A swinging hook holds a mould carrier's lid down, and this part is what it pulls against. It sits between two post cheeks 32 mm apart and 60 mm deep. Measure x outward from the cheeks' inner edge and z from their top.

The hook is 20 mm thick and runs midway between the cheeks. Its shank's inner face is at x = 57. Its flat jaw spans x = 35 to 57 at z = -25 when released, and should bear after rising 4 to 6 mm. A tooth on the jaw, x = 27 to 35, stands 2.5 mm higher. Released, the tooth must swing out freely; loaded, it must be trapped.

The pull is 5.6 kN upward, and 8.4 kN at the relief valve's setting. There are two per carrier, 240 a year, in a foam shop.

The hook has to bear, and its tooth has to be caught only under load. A block 54 x 32 x 20 mm, flush with the post's top, puts its underside at z = -20. The jaw bears after 5 mm of rise, and the released tooth passes 2.5 mm below. The block ends 3 mm short of the shank.

A groove 16 mm wide and 4 mm deep crosses the underside from x = 22 to 38. The risen tooth stands 2.5 mm in it and meets its outer wall after 3 mm of travel.

Outside the groove a land of 16 x 20 mm carries the jaw with 5,600 / 320 = 18 MPa. As a beam between the cheeks that strip sees about 29 MPa, so S235 is enough. The blank is laser cut, the groove milled, and the block welded between the cheeks.

The model, in CadQuery:

```python
"""Catch.

The origin is the middle of its underside, which lies at x = 27, z = -20 from the cheeks' inner edge and top; x runs outward and z up.
POST_X, CATCH_X and LATCH_X (the hook's pivot) are measured from the carrier's middle."""

import cadquery as cq

UP = (True, True, False)
BASE_L = 600
BACKING_T = 8
POST_W = 60
POST_X = BASE_L / 2 + BACKING_T + POST_W / 2
CATCH_GAP = 32
CATCH_L = 54
CATCH_T = 20
CATCH_X = POST_X + (CATCH_L - POST_W) / 2
LATCH_X = 367
HOOK_PLAY = 3
HOOK_BARB = 32
TOOTH_L = 8
GROOVE_W = 16
GROOVE_H = 4
GROOVE_X = LATCH_X - HOOK_BARB + TOOTH_L + HOOK_PLAY - GROOVE_W / 2 - CATCH_X


def make_catch_block():
    return cq.Workplane("XY").box(CATCH_L, CATCH_GAP, CATCH_T, centered=UP)


groove = (
    cq.Workplane("XY")
    .box(GROOVE_W, CATCH_GAP, GROOVE_H, centered=UP)
    .translate((GROOVE_X, 0, 0))
)
catch = make_catch_block().cut(groove)

result = catch
```
